Design the case of a powered robot joint, 3,000 a year, for dust and splashes; it holds motor and gear, carries the next link on a side branch and passes up to 289 N m in a hard stop. Heights count from where the branch's axis crosses the joint's, positive toward the cap: a 114 mm dust ring slides 9.3 mm into the mouth at −62.5, the 110 mm gear bolts against a seat at −31.5 with twelve M4 on a 102 mm circle, the 85 mm stator lies from −25 to −7 with windings that stand out 5.5 mm more at each end, and a 66 mm brake disc lies from 1 to 4, where four M3 posts screw in on a 101 mm circle. Seen along the branch from the axis, with the cap up, the motor's leads come up through the deck 39.3 mm to the right; two more M3, 42.5 mm to the right and 12.5 and 21.5 mm behind the axis, hold a bridge that leads the drive board's heat into the case. Boards 109 mm across lie above, the cap's edge climbs from 0 at the back to 63 over the branch, and the link's 112.9 mm spigot seats 65 mm out with eight M5 on a 99 mm circle, whose grip carries the torque, and is kept from turning back off their heads by an M3 key screw, whose 5.5 mm head lies half in the branch's lip, on the left in the same view, wires passing between cap and branch.

A hollow tee with an inner passage suits A356, gravity die cast on a sand core, then heat treated and milled. The core forms the way from the cap's room into the branch.

Gear and stator enter from the mouth, so their bores step down inward: 110 mm to the gear's seat, then 85.05 for the bonded stator, which stops on a 1 mm step. Away from the branch the metal round the stator is about 17 mm thick; it carries the M4 threads and takes up the motor's heat. Above, a web with a 66.3 mm hole centres the brake disc.

The cap's room is bored to 111 mm, which leaves 4.1 mm of wall at the deck. A rebate along the slanted rim receives the cap's seal and leaves about 1.6 mm of wall outside it. On the branch, a recess of 113 mm by 4 centres the link, and the M5 threads are 11.6 mm deep.

The model, in build123d:

```python
"""Large housing."""

import functools
import math
from build123d import *

SHOULDER_OFFSET = 146  # J1 to the upper arm's centre line


class Large:
    """J1 to J3, round a strain wave reducer of size 25."""
    name = "Large"
    rated, peak, speed = 120, 200, 180  # N m, N m, degrees a second
    end_r, belly_r = 58.5, 59.7  # skin: at both couplings, and at z = 0
    mouth_z, top_z = -62.5, 78
    seam_z = (0, 35, 63)  # the cap's edge at the back, in the middle and over the branch
    collar_z = (21, 46, 67)  # upper edge of the cap's collar
    face_x, lip_h, spigot_r = 65, 4, 56.5  # coupling: its face, and the lip that centres a flange
    out_z, flange_t = face_x - SHOULDER_OFFSET, 10
    bolt, bolt_len, bolt_r, keyhole_d = 5, 20, 49.5, 12
    washer_d, washer_t = 11.5, 2  # hardened, captive on each coupling bolt: 9 kN of preload press the keyhole's edges with 146 MPa
    key, key_len = 3, 8
    dust_r, throat_r, neck_r = 57, 43.5, 42  # dust ring's seat; bore behind a face; an arm's neck
    gear_r, gear_bolt_r, gear_bolt, gear_bolt_len = 55, 51, 4, 35  # reducer, fixed side
    spline_r, spline_t, spline_bolt_r, spline_bolt_len, pad_r = 42.5, 10, 38.5, 30, 43.4  # reducer, output side, and its pad on the flange
    teeth_r, brim_z, plate_z, shoulder_z = 32, -38.5, -35.5, -31.5
    bearing_d, bearing_od, seal_od, rear_bearing_z = 35, 47, 42, -40.5  # 6807
    shaft_room, shaft_bore, cam_d, tail_d, tail_flats = 28, 25, 38, 30, 28
    clip_t, clip_groove_d = 1.5, 28.6  # DIN 471
    tube_d, tube_bore, hub_z = 22, 17, -84
    tube_bearing_d, tube_bearing_od = 20, 27  # 6704
    retainer_d, plate_hub_r, preload_newtons = 48.6, 27, 100  # rear bearing's ring groove and hub; front bearing's wave spring
    stator_d, stator_bore, stack_z, stack_h, winding_h = 85, 56, -25, 18, 5.5
    room_r, room_x = 55.5, 41  # the hollows under the cap and in the branch
    rebate_x, rebate_r = -0.7, 57.4  # takes the cap's lip; its axis is the slanted rim's
    post_r, post_angles, cap_post, deck_turn = 50.5, (45, 135, 225, 315), 35, 0  # posts and brake stand turned by deck_turn
    disc_r, ring_r, lever_y, pivot_x, bridge_w = 33, 34.5, 28.5, -43, 16  # brake
    # The ratchet is shimmed to slip at 2.0 N m, within 0.1; the spring's force is that for linings of friction 0.4. At the joint this is 202 N m without
    # the gear's loss, 1.8 times what the level, loaded arm asks, and 289 with it, under the 369 that the reducer bears in an emergency stop.
    clutch_r, friction_newtons, friction_free, wave_t = 19, 150, 7.3, 0.45
    code_r, sensor_r, board_r, notch_x, notch_w = 24, 18.5, 54.5, 41, 16  # encoder rings and boards
    # Sockets on the drive board, those of the cable tube's side first
    power_sockets, bus_sockets, motor_socket, brake_socket = ((16, -19), (34, -17)), ((10, 17), (32, 13)), (-17.5, -42.5), (17, 33)
    ports, thermistor_socket = "AB", (2, -32)  # of the fieldbus, at the two bus sockets
    tabs = (27, 13)  # heights of the tie bracket; the first adds to the length of wire that twists
    tails = ((56, 54, 52), (40, 40, 38))  # free wire from each tie to the power, bus and camera plugs
    motor_leads, through_amps = (82, "AWG16 PTFE", 11), 12


TAPER = math.tan(math.radians(1.2))  # of the barrel toward the cap
REBATE_W = 3
REBATE_H = 6.5
REBATE_ROUND = 0.6
BOLT_ANGLES = [quarter + a for quarter in (0, 90, 180, 270) for a in (30, 60)]
GEAR_BOLTS = 12
DUST_T = 1.2
DUST_LAP = 2
LEAD_IN = 0.5
DECK_Z = 4
SHEET = 1.2
SINK_SCREWS = ((-21.5, -42.5), (-12.5, -42.5))
CAST_R = 3
PITCH = {2: 0.4, 3: 0.5, 4: 0.7, 5: 0.8, 6: 1}
CAP_HEAD = {2: 3.8, 3: 5.5, 4: 7, 10: 16}  # ISO 4762
UP = (Align.CENTER, Align.CENTER, Align.MIN)
CUT = Mode.SUBTRACT


def polar(r, angle):
    return r * math.cos(math.radians(angle)), r * math.sin(math.radians(angle))


def circle_of(r, count, start=0):
    return [polar(r, start + 360 * k / count) for k in range(count)]


def outline(points, plane=Plane.XZ):
    """A face through corners (u, v); (u, v, "arc") is the middle of an arc between its neighbours."""
    spots = [plane.from_local_coords(p[:2]) for p in points]
    edges = []
    for k, point in enumerate(points):
        if len(point) == 3:
            edges.append(Edge.make_three_point_arc(spots[k - 1], spots[k], spots[(k + 1) % len(points)]))
        elif len(points[k - 1]) == 2:
            edges.append(Edge.make_line(spots[k - 1], spots[k]))
    return Face(Wire(edges))


def lathe(points, mode=Mode.ADD, plane=Plane.XY, rounded=()):
    """Revolves a half section (r, z) about the plane's z; the corners in rounded get a casting's fillet."""
    section = outline(points)
    if rounded:
        section = section.fillet_2d(CAST_R, [section.vertices().sort_by_distance((r, 0, z))[0] for r, z in rounded])
    revolve(plane * section, Axis(plane.origin, plane.z_dir), mode=mode)


def bosses(spots, d, z0, z1, plane=Plane.XY, mode=Mode.ADD):
    with Locations(*[plane.location * Pos(x, y, min(z0, z1)) for x, y in spots]):
        Cylinder(d / 2, abs(z1 - z0), align=UP, mode=mode)


def holes(spots, d, z0, z1, plane=Plane.XY):
    bosses(spots, d, z0, z1, plane, CUT)


def thread_depths(d, screw_in):
    """Depths of thread and pilot hole for a screw that goes so far in."""
    return screw_in + 2 * PITCH[d], screw_in + 4 * PITCH[d]


def tapped(spots, d, screw_in, plane):
    """Blind threads that go down from the plane."""
    thread, pilot = thread_depths(d, screw_in)
    holes(spots, d, 0, -thread, plane)
    holes(spots, d - PITCH[d], 0, -pilot, plane)


def block(x0, x1, y0, y1, z0, z1, mode=Mode.ADD, plane=Plane.XY):
    with Locations(plane.location * Pos(x0, y0, z0)):
        Box(x1 - x0, y1 - y0, z1 - z0, align=Align.MIN, mode=mode)


def looking_down(z):
    return Plane((0, 0, z), x_dir=(1, 0, 0), z_dir=(0, 0, -1))


def barrel_r(j, z):
    """Radius of a module's barrel: a cone toward the cap, which curves in toward the output."""
    sag = j.belly_r - TAPER * j.mouth_z - j.end_r
    return j.belly_r - TAPER * z - sag * (min(z, 0) / j.mouth_z) ** 2


@functools.cache
def slant_arc(j, heights):
    """Centre (x, z) and radius of a slanted edge, seen from the side."""
    arc = Edge.make_three_point_arc(*[(x * j.belly_r, 0, z) for x, z in zip((-1, 0, 1), heights)])
    return arc.arc_center.X, arc.arc_center.Z, arc.radius


def slant_z(j, heights, x):
    cx, cz, r = slant_arc(j, heights)
    return cz + math.sqrt(r * r - (x - cx) ** 2)


def above(j, heights, lift=0):
    """All that lies above a slanted edge."""
    far = j.belly_r + 15
    back, middle, front = [(x, slant_z(j, heights, x) + lift) for x in (-far, 0, far)]
    return Solid.extrude(outline([back, (*middle, "arc"), front, (far, 2 * j.top_z), (-far, 2 * j.top_z)], Plane.XZ.offset(far)), (0, 2 * far, 0))


def branch(j):
    """The side branch: round at its lip, it flares until it runs out in the barrel."""
    lip = j.face_x + j.lip_h

    def on_barrel(y, z, sunk=0):
        r = barrel_r(j, z)
        return Vector(math.sqrt(r * r - y * y) * (1 - sunk / r), y * (1 - sunk / r), z)

    def flare(angle, t):
        c, s = polar(1, angle)
        n, reach = (2.5, j.seam_z[2] - 2) if c > 0 else (3.2, -j.mouth_z - 1)
        spread = (abs(s / (j.belly_r - 0.3)) ** n + abs(c / reach) ** n) ** (-1 / n)
        start, crease, end = Vector(lip, j.end_r * s, j.end_r * c), on_barrel(j.end_r * s, j.end_r * c), on_barrel(spread * s, spread * c, 0.12)
        return start * (1 - t) ** 2 + crease * 2 * t * (1 - t) + end * t * t

    angles = range(0, 360, 10)
    rows = [[flare(a, k / 5) for a in angles] for k in range(6)] + [[Vector(-20, *polar(10, 90 - a)) for a in angles]]
    *hoops, root = [Wire(Edge.make_spline(row, periodic=True, parameters=list(range(len(row) + 1)))) for row in rows]
    return Solid(Shell([Face(hoops[0]), *Shell.make_loft(hoops).faces(), *Shell.make_loft([hoops[-1], root], ruled=True).faces(), Face(root)])).fix()


@functools.cache
def tee(j):
    """Barrel and branch as one solid."""
    with BuildPart() as body:
        with BuildSketch(Plane.XZ.rotated((0, 0, 180))):
            with BuildLine():
                Bezier((j.end_r, j.mouth_z), (j.belly_r - TAPER * j.mouth_z / 2, j.mouth_z / 2), (j.belly_r, 0))
                Polyline((j.belly_r, 0), (barrel_r(j, j.top_z), j.top_z), (0, j.top_z), (0, j.mouth_z), (j.end_r, j.mouth_z))
            make_face()
        revolve(axis=Axis.Z)
        add(branch(j))
    return body.part


def branch_plane(j):
    return Plane((j.face_x, 0, 0), x_dir=(0, 1, 0), z_dir=(1, 0, 0))


def bolt_spots(j, turn=0):
    return [polar(j.bolt_r, a + turn) for a in BOLT_ANGLES]


def gear_spots(j):
    return circle_of(j.gear_bolt_r, GEAR_BOLTS, 15)


def post_spots(j):
    return [polar(j.post_r, a + j.deck_turn) for a in j.post_angles]


def key_width(j):
    return CAP_HEAD[j.key] + 0.1


def band_gap(j):
    """Between the dust ring's foot and the housing's mouth."""
    return j.mouth_z - j.out_z - j.flange_t - DUST_T


def dust_recess(j):
    """Depth of the dust ring's seat, into which it slides while the coupling bolts are tightened."""
    return DUST_LAP + band_gap(j)


def coupling_seat(j, plane):
    """Centring recess, eight threads and the key's notch."""
    lathe([(0, 0), (j.spigot_r, 0), (j.spigot_r, j.lip_h - 0.3), (j.spigot_r + 0.8, j.lip_h + 0.5), (0, j.lip_h + 0.5)], CUT, plane)
    tapped(bolt_spots(j), j.bolt, j.bolt_len - j.flange_t, plane)
    block(j.spigot_r - 1, j.end_r + 2, -key_width(j) / 2, key_width(j) / 2, j.lip_h - key_width(j) / 2, j.lip_h + 1, CUT, plane)


def stack_top(j):
    return j.stack_z + j.stack_h


def web_z(j):
    return stack_top(j) + j.winding_h + 1


def lead_spot(j):
    """Where the motor's leads come up through the deck."""
    return polar(j.stator_d / 2 - 3.2, 270 + j.deck_turn)


def gear_screw_in(j):
    return j.gear_bolt_len - (j.shoulder_z - spline_top(j) - 1)


@functools.cache
def branch_room(j):
    """The cored hollow of the branch, which opens over the deck into the room under the cap."""
    motor_wall = j.stator_d / 2 + 3.5
    with BuildPart() as room:
        bosses([(0, 0)], 2 * j.throat_r, j.room_x, j.face_x + 25, Plane.YZ)
        lathe([(0, j.mouth_z), (j.gear_r + 3, j.mouth_z), (j.gear_r + 3, j.shoulder_z), (j.gear_r + 1, j.shoulder_z + 3), (j.gear_r + 1, j.shoulder_z + 13),
               (motor_wall, j.shoulder_z + 18), (motor_wall, DECK_Z - 4), (motor_wall - 6, DECK_Z + 4), (0, DECK_Z + 4)], CUT)
        holes(post_spots(j), 8, DECK_Z - 10, DECK_Z)  # leaves a boss under a post that stands there
    return room.part


def rim_ring(j, inner, outer, low, high, draft=0):
    """A ring that follows the seam: so far inside the rebate's wall, and between these heights over the seam.
    With draft it is cut from a cone, whose axis is shifted to make up for the seam's slant."""
    back, middle, front = [slant_z(j, j.seam_z, j.rebate_x + k * j.rebate_r) + (low + high) / 2 for k in (-1, 0, 1)]
    level, foot, top = (back + 2 * middle + front) / 4, -2 * REBATE_H, j.top_z
    section = outline([(j.rebate_r - inside + draft * (z - level), z) for inside, z in ((inner, foot), (outer, foot), (outer, top), (inner, top))])
    return (Pos(j.rebate_x - draft * (front - back) / 2, 0, 0) * Solid.revolve(section, 360, Axis.Z) & above(j, j.seam_z, low)) - above(j, j.seam_z, high)


def rebate(j):
    """With the round that a ball cutter leaves at the foot of its wall."""
    groove = rim_ring(j, REBATE_W, 0, -REBATE_H, 1).solid()
    return groove.fillet(REBATE_W / 2, groove.faces().sort_by(lambda face: face.bounding_box().max.Z)[0].outer_wire().edges())


def on_rebate_mouth(j, spot):
    return abs(math.hypot(spot.X - j.rebate_x, spot.Y) - j.rebate_r) + abs(spot.Z - slant_z(j, j.seam_z, spot.X)) < 0.01


def sink_screws(j):
    return SINK_SCREWS if j is Large else ()


def spline_z(j):
    return j.out_z + j.flange_t + 1


def spline_top(j):
    return spline_z(j) + j.spline_t


j = Large

bore, seat = j.stator_d / 2 + 0.025, j.mouth_z + dust_recess(j)  # the stator is bonded in 0.05 of play
with BuildPart() as part:
    add(tee(j))
    add(above(j, j.seam_z), mode=CUT)
    lathe([(0, j.mouth_z), (j.dust_r + 0.3, j.mouth_z), (j.dust_r, j.mouth_z + 0.3), (j.dust_r, seat), (j.gear_r + LEAD_IN, seat), (j.gear_r, seat + LEAD_IN), (j.gear_r, j.shoulder_z),
           (bore + LEAD_IN, j.shoulder_z), (bore, j.shoulder_z + LEAD_IN), (bore, stack_top(j)), (bore - 1, stack_top(j)), (bore - 1, web_z(j)),
           (j.disc_r + 0.15, web_z(j)), (j.disc_r + 0.15, DECK_Z), (j.room_r, DECK_Z), (j.room_r, j.top_z), (0, j.top_z)], CUT)
    add(rebate(j), mode=CUT)
    fillet([edge for edge in part.edges() if on_rebate_mouth(j, edge @ 0.5)], REBATE_ROUND)  # leads the O-ring in
    add(branch_room(j), mode=CUT)
    coupling_seat(j, branch_plane(j))
    tapped(gear_spots(j), j.gear_bolt, gear_screw_in(j), looking_down(j.shoulder_z))
    tapped([*post_spots(j), *sink_screws(j)], 3, 6 - SHEET, Plane.XY.offset(DECK_Z))
    holes([lead_spot(j)], 8, web_z(j) - 1, DECK_Z)

result = part.part
```
